A robot's screen head pans on a hollow shaft in the top of its neck tube. Design the fixed housing between shaft and tube; 150 are needed a year.

Heights are from the housing's top face, 3 mm above the tube's rim:
- Tube: 88.9 mm outside, bored 85.4 mm for 16 mm, then 83.7 mm. Three 4.5 mm holes, evenly spaced, 7 mm below the rim, one of them on the pinion's side.
- The shaft comes with two 6804 bearings (32 mm outside, 7 wide) and a 13 mm spacer between them. A 56 mm cap on three M3 screws, on a 47 mm circle with one opposite the pinion, holds them from above. Its rim has a notch 5 mm wide wherever a stop stands.
- The motor hangs below on three M4 studs on a 66 mm circle, one of them opposite the pinion. Its pinion ends in a 688 bearing (16 x 5), 26 mm from the pan axis.
- A 4 mm pin stands out from the shaft to a radius of 28.5 mm, 13 mm up, over the pinion at mid-travel. Pan must end at 125° each way, against 4.6 N m.
- A 40 N pull acts 48 mm up.

Nearly everything here is round about one axis, so the housing is turned from aluminium 6061-T6. Both main bearings sit in one straight 32 mm bore, 27 mm deep, cut in one pass so that they line up. A 1.5 mm shoulder carries them from below. The pull gives 40 N x 61 mm = 2.5 N m about their middle, or some 140 N on a bearing.

An 85.25 mm spigot, 14 mm long, centres the housing in the tube, and a 3 mm lid rests on the rim. Below, a 76 mm boss clears the narrower tube and gives the pinion's bearing its seat. That leaves 2 mm of wall to the main bore and 4 mm outside.

Two hardened 4 mm dowels form the stops, at a radius of 24.5 mm and 134.4° from mid-travel. The extra 9.4° is half the thickness of each of the two pins that touch. Each takes 4.6 / 0.0245 = 188 N, so its hole is 15.5 mm deep.

The model, in OpenSCAD:

```openscad
// Pan housing. Its top lies at z = 0. Two pins in it end the pan.

$fn = 96;

NECK_D = 88.9;
PAN_RANGE = 125;
MODULE = 1;
GEAR_TEETH = 35;
PINION_TEETH = 17;
PINION_BEARING = [8, 16, 5];
PINION_SEAT = 15.99;
PINION_RELIEF = 13;
BEARING_D = 32;
BEARING_W = 7;
SHOULDER_D = 28.5;
NECK_BORE = [85.4, 16];
HOUSING_LID = 3;
HOUSING_SPIGOT = 14;
HOUSING_BOSS = 76;
SPACER_L = 13;
SHOULDER_T = 1.5;
CAP_PCD = 47;
HANGER_PCD = 66;
HOUSING_SCREWS = [0, 120, 240];
DOWEL_D = 4.01;
LONG_DOWEL = 30;
DOWEL_PRESS = 3.98;
PAN_STOP_R = 24.5;
PAN_STOP_RISE = 16;
MESH = MODULE * (GEAR_TEETH + PINION_TEETH) / 2;
BEARING_STACK = 2 * BEARING_W + SPACER_L;
HOUSING_FOOT = BEARING_STACK + SHOULDER_T;
SIDES = [-1, 1];
PITCH = [[3, 0.5], [4, 0.7]];
eps = 0.01;

module around(d, angles) {
    for (a = angles)
        rotate(a) translate([d / 2, 0, 0]) children();
}

module bore(d, depth) {
    translate([0, 0, -depth]) cylinder(d = d, h = depth + eps);
}

// A bore with a drill's pointed end below its depth.
module drilled(d, depth) {
    rotate_extrude()
        polygon([[0, -depth - 0.3 * d], [d / 2, -depth], [d / 2, eps], [0, eps]]);
}

// Metric threads, drilled three pitches deeper.
module blind_tap(d, depth) {
    pitch = lookup(d, PITCH);
    bore(d, depth);
    drilled(d - pitch, depth + 3 * pitch);
}

// A round solid from its half section, [diameter, z] by [diameter, z].
module turned(profile) {
    rotate_extrude($fn = 192)
        polygon([for (p = profile) [p[0] / 2, p[1]]]);
}

HOUSING_D = NECK_BORE[0] - 0.15;
HOUSING_UNDER = -HOUSING_LID - HOUSING_SPIGOT;
HOUSING_LOWER = [
    [HOUSING_BOSS, -HOUSING_FOOT],
    [HOUSING_BOSS, HOUSING_UNDER],
    [HOUSING_D - 2, HOUSING_UNDER],
    [HOUSING_D, HOUSING_UNDER + 1],
    [HOUSING_D, -HOUSING_LID]
];
HOUSING_UPPER = [
    [NECK_D, -HOUSING_LID],
    [NECK_D, -0.5],
    [NECK_D - 1, 0]
];
HOUSING_BORE = [
    [BEARING_D + 1, 0],
    [BEARING_D, -0.5],
    [BEARING_D, -BEARING_STACK],
    [SHOULDER_D, -BEARING_STACK],
    [SHOULDER_D, -HOUSING_FOOT]
];

// How far from the middle of a lug's travel a pin at that radius meets it.
function stop_angle(travel, r) = travel / 2 + asin(DOWEL_D / r);

PAN_STOP_ANGLES = [for (side = SIDES) 180 - side * stop_angle(2 * PAN_RANGE, PAN_STOP_R)];
PAN_STOP_SEAT = LONG_DOWEL - PAN_STOP_RISE + 1.5;

// The pinion's bearing is pressed in to a shoulder; behind that, a relief down
// to that depth from the seat's mouth clears its inner ring.
module pinion_seat(depth) {
    r = PINION_SEAT / 2;
    rotate_extrude()
        polygon([
            [0, -depth],
            [PINION_RELIEF / 2, -depth],
            [PINION_RELIEF / 2, -PINION_BEARING[2]],
            [r, -PINION_BEARING[2]],
            [r, -0.3],
            [r + 0.3 + eps, eps],
            [0, eps]
        ]);
}

module housing() {
    difference() {
        turned(concat(HOUSING_LOWER, HOUSING_UPPER, HOUSING_BORE));

        around(2 * PAN_STOP_R, PAN_STOP_ANGLES)
            drilled(DOWEL_PRESS, PAN_STOP_SEAT);

        translate([-MESH, 0, -HOUSING_FOOT]) rotate([180, 0, 0])
            pinion_seat(PINION_BEARING[2] + 1);

        // Cap bolts
        around(CAP_PCD, [0, 120, 240])
            blind_tap(3, 8);

        // Hangers
        translate([0, 0, -HOUSING_FOOT])
            around(HANGER_PCD, [0, 120, 240])
                rotate([180, 0, 0]) blind_tap(4, 8);

        // Neck screws
        translate([0, 0, -HOUSING_LID - HOUSING_SPIGOT / 2]) rotate(180)
            around(HOUSING_D, HOUSING_SCREWS)
                rotate([0, 90, 0]) blind_tap(4, 10);
    }
}

housing();
```
